With the panel's front covers off, a fitter's finger must not reach straight in to the three 400 V terminals at the end of a 400 A switch. The fitter should still see the bolts.

Datum: the switch's middle line and the middle pole. Poles are 45 mm apart. Two bosses for 2.9 mm tapping screws stand at 22.5 either side, 86 from the middle line. Level with them lie 4 mm wide barriers at −67.5, −22.5, 22.5 and 64.5, running out to 92. The mechanism housing ends at 64. Bolt heads are 21 mm behind.

The other end of the switch has the same layout mirrored about the middle line, and one part should serve both. A test finger presses with 10 N. Make 1,000 a year.

This can be a flat clear strip, since bosses and barriers already lie in one plane. Flame-retardant polycarbonate is transparent, tough and insulating.

It is 135 × 29 mm. The length spans three pitches and is symmetrical, so it fits either end of the switch. The width runs from 65 to 94 mm from the middle line: 1 mm clear of the housing, and 2 mm past the barriers.

Between barriers it spans 45 mm. At 1.5 mm thick, 10 N in the middle gives 10 × 45 / 4 / (29 × 1.5² / 6) = 10 MPa, which is low for polycarbonate.

Two 3.4 mm holes take the screws with some play, and the corners have 3 mm radii. A steel-rule die cuts outline and holes in one stroke, and costs little for 1,000 pieces.

CAD program (CadQuery, mm):

```python
"""Terminal shield 400."""

import cadquery as cq

SIDES = (-1, 1)


class F400:
    face_w = 167
    face_h = 125
    pitch = 45
    half_h = 92


SHIELD_T = 1.5
SHIELD_HOLE = 3.4
SHIELD_SCREW_IN = 6
DECK_LEDGE = (8, 1.5)


def skirt(f):
    """Width and height of the mechanism cover where it stands on the case."""
    return f.face_w + 2 * DECK_LEDGE[0], f.face_h + 2 * DECK_LEDGE[1]


def terminal_shield(f):
    y0, y1 = skirt(f)[1] / 2 + 1, f.half_h + 2
    return (
        cq.Workplane("XY")
        .center(0, (y0 + y1) / 2)
        .rect(3 * f.pitch, y1 - y0)
        .extrude(SHIELD_T)
        .edges("|Z")
        .fillet(3)
        .faces(">Z")
        .workplane(origin=(0, 0, SHIELD_T))
        .pushPoints([(s * f.pitch / 2, f.half_h - SHIELD_SCREW_IN) for s in SIDES])
        .hole(SHIELD_HOLE)
    )


result = terminal_shield(F400)
```
